A ring is needed to hold the end gland of a hydraulic cylinder in its barrel. Distances are from the barrel's end face.

- It sits 12 mm in, in a 50.8 mm bore with a 6.35 mm wall. The barrel's groove and the gland's seat will be cut to suit it.
- The gland is 50.72 mm across and pushes outward with 42 kN, or 62.8 kN at proof. Its iron yields at 379 MPa.
- A 47.6 mm neck on the gland must pass through the ring once it is seated.
- Fitting is by hand through the open bore. For removal, a punch enters through a 5.5 mm hole in the wall and lifts one end, which a pick then draws out.
- Rain and mud reach it.
- 4,000 a year are needed.

Round spring-steel wire makes this ring with no machining but the bevels on its ends: it is bent, cut, ground at the ends and coated with zinc flake against rain. Round wire also seats itself in matching round flanks.

With 3 mm wire on a 50.8 mm centreline, half the section sits in the barrel and half stands against the gland. The inside is 47.8 mm, so the 47.6 mm neck passes with 0.1 mm a side and blocks the ring from collapsing. The gland bears on 189 mm²: 222 MPa at 42 kN and 333 MPa at proof, below the iron's yield.

The ring spans 332 degrees, which leaves a gap of 12.4 mm on the centreline. Squeezing it into the bore takes up 9.4 mm, so the ends do not meet. Bending strain from the seated size is about 0.37%. Both ends are bevelled by 0.8 mm, so that a pick can get under the one that the punch lifts.

The model, in CadQuery:

```python
"""Lock ring. Round-wire C-ring as it sits, half in the groove; the gap lies toward +x.

The origin is the ring's centre, 12 mm inside the barrel's end face; z is the barrel's axis.
"""

import cadquery as cq

BORE = 50.8
LOCK_WIRE, LOCK_ARC, LOCK_TIP = 3, 332, 0.8  # the ends are bevelled for a pick

ring = (
    cq.Workplane("XZ")
    .moveTo(BORE / 2, 0)
    .circle(LOCK_WIRE / 2)
    .revolve(LOCK_ARC, (0, 0, 0), (0, 1, 0))
    .faces("%PLANE")
    .edges()
    .chamfer(LOCK_TIP)
    .rotate((0, 0, 0), (0, 0, 1), 180 - LOCK_ARC / 2)
)

result = ring
```
